We need 60,000 a year of the black face of a camera, which hides the lamps and electronics behind it but lets 850 nm light out. From the head's centre (y to the back, z up), it fills an opening that, seen from the side, is a wedge of ±28.5° with a nose of radius 9 at y −10.3; the head's surface has a radius of 45, the wall behind the opening 43.2, and a visor passes at 46.2. It holds a 15.4 mm lens bezel on the axis with a 27 mm adhesive foam ring in front, and a 5 mm sensor window at z 17.3, and takes 2.2 mm screws from behind at x ±31, seat y −23.5, and at x ±19, where a circuit board's front face lies at y −31.

The face has to look black and still pass 850 nm, so it is moulded in infrared-passing black polycarbonate, with a polished outside.

Its outer radius of 44.8 lies 0.2 mm under the head's surface and 1.4 mm inside the visor. With a 1.5 mm wall it clears the shell behind by 0.1 mm. The edge follows the opening with 0.1 mm of play.

Round the lens the dome is cut flat at y −42.4. That flat, about 29 mm across, gives the foam ring a level seat, and the ring then hides the mould's gate mark.

All screws are behind. Four bosses reach back to the shell's and the board's seats, so the lamp board hangs on the window itself. Their pilot holes are 1.85 mm for a 2.2 mm screw, wider than in ABS, because polycarbonate cracks round a tight thread.

CAD program (build123d, mm):

```python
"""Face window."""

import math
from build123d import *

DRAFT = 0.7
END_DRAFT = 1
PLAY = 0.1  # on each side of a piece that is shut in
SCREW_D = 2.2
PILOT_D = 1.7
BOSS_D = 4.4
PC_PILOT_D = 1.85  # polycarbonate cracks round the usual pilot
HEAD_R = 45
FACE_CORNER_Y, FACE_CORNER_R, FACE_ANGLE = -10.3, 9, 28.5  # the face, seen from the side, is a round-nosed wedge
WINDOW_R, WINDOW_WALL, WINDOW_FLAT_Y = 44.8, 1.5, -42.4
WINDOW_SCREW_X = 31
WINDOW_SEAT_Y = -23.5
SENSOR_Z = 17.3
SENSOR_D = 5
BEZEL_D = 15.4
LAMP_Y = -31
LAMP_SCREW_X = 19
Y = Vector(0, 1, 0)


def tan(angle):
    return math.tan(math.radians(angle))


def polar(r, angle):
    return r * math.cos(math.radians(angle)), r * math.sin(math.radians(angle))


def block(x, y, z, along="z", draft=0.0):
    """A box between limits. It has these sizes at the first limit of the axis `along`, and widens from there by the draft."""
    k, spans = "xyz".index(along), [x, y, z]
    (u0, u1), (v0, v1) = sorted(spans[(k + 1) % 3]), sorted(spans[(k + 2) % 3])
    ends = []
    for w, g in zip(spans[k], (0, abs(spans[k][1] - spans[k][0]) * tan(draft))):
        corners = [(w, u0 - g, v0 - g), (w, u1 + g, v0 - g), (w, u1 + g, v1 + g), (w, u0 - g, v1 + g)]
        ends.append([tuple(c[(i - k) % 3] for i in range(3)) for c in corners])
    a, b = ends
    return Solid(Shell([Face(Wire.make_polygon(p)) for p in (a, b, *([a[i - 1], a[i], b[i], b[i - 1]] for i in range(4)))])).fix()


def rod(at, way, *stations):
    """A round feature along `way`, revolved through stations of (distance, diameter)."""
    outline = [(0, 0, stations[0][0]), *((d / 2, 0, s) for s, d in stations), (0, 0, stations[-1][0])]
    return Solid.revolve(Face(Wire.make_polygon(outline)), 360, Axis.Z).transform_shape(Plane(at, z_dir=way).reverse_transform)


def boss(at, way, length, d=BOSS_D, start=0.0):
    """A drafted boss with its end at `at` and its root along `way`."""
    return rod(at, way, (start, d + 2 * start * tan(DRAFT)), (length, d + 2 * length * tan(DRAFT)))


def pilot(at, way, depth, d=PILOT_D):
    """The cored hole of a thread-forming screw, with its lead-in."""
    return rod(at, way, (-0.5, SCREW_D), (0, SCREW_D), (0.4, d + 0.06), (depth, d + 0.06 - 2 * depth * tan(0.55)))


def dome(r, side, skirt=0.0):
    """A half sphere on one side of y = 0, with a drafted skirt beyond that plane."""
    rim = [(0, 0, -r), (0, -side * skirt, -r - skirt * tan(END_DRAFT)), (0, -side * skirt, 0)] if skirt else [(0, 0, -r)]
    corners = [*rim, (0, side * r, 0)] if skirt else [*rim, (0, 0, 0), (0, side * r, 0)]
    arc = Edge.make_three_point_arc(corners[-1], (0, side * r * math.sqrt(0.5), -r * math.sqrt(0.5)), corners[0])
    return Solid.revolve(Face(Wire([arc, *(Edge.make_line(a, b) for a, b in zip(corners, corners[1:]))])), 360, Axis.Y)


def face_wedge(grow=0.0):
    """All that lies within the outline of the face."""
    r, centre = FACE_CORNER_R + grow, FACE_CORNER_Y - FACE_CORNER_R
    y, z = polar(r, 90 - FACE_ANGLE)
    run, rise = polar(2 * HEAD_R, FACE_ANGLE)
    with BuildPart() as wedge:
        with BuildSketch(Plane.YZ):
            with BuildLine():
                ThreePointArc((centre + y, z), (centre + r, 0), (centre + y, -z))
                Polyline((centre + y, z), (centre + y - run, z + rise), (centre + y - run, -z - rise), (centre + y, -z))
            make_face()
        extrude(amount=2 * HEAD_R, both=True)
    return wedge.part


def behind(r, x, z):
    """How far a sphere of radius r lies from the plane y = 0 at x, z."""
    return math.sqrt(r * r - x * x - z * z)


def window_dome(depth):
    """All that lies more than `depth` behind the outside of the window, which is flat round the lens."""
    return dome(WINDOW_R - depth, -1) - block((-30, 30), (WINDOW_FLAT_Y + depth, -50), (-30, 30))


def sensor_plug(play=0.0):
    y = behind(WINDOW_R, 0, SENSOR_Z)
    return rod((0, -y, SENSOR_Z), -Y, (-4, SENSOR_D - 0.8 + play), (3, SENSOR_D + 0.6 + play))


seats = [(s * x, y, 0) for x, y in ((WINDOW_SCREW_X, WINDOW_SEAT_Y), (LAMP_SCREW_X, LAMP_Y)) for s in (-1, 1)]
with BuildPart() as window:
    add(window_dome(0))
    add(window_dome(WINDOW_WALL) - [boss(at, -Y, 15) for at in seats], mode=Mode.SUBTRACT)
    add(face_wedge(-PLAY), mode=Mode.INTERSECT)
    add([pilot(at, -Y, behind(WINDOW_R - WINDOW_WALL, at[0], 0) + at[1] - 0.5, PC_PILOT_D) for at in seats], mode=Mode.SUBTRACT)
    add([rod((0, WINDOW_FLAT_Y, 0), Y, (-1, BEZEL_D + 2 * PLAY), (3, BEZEL_D + 2 * PLAY)), sensor_plug(PLAY)], mode=Mode.SUBTRACT)

result = window.part
```
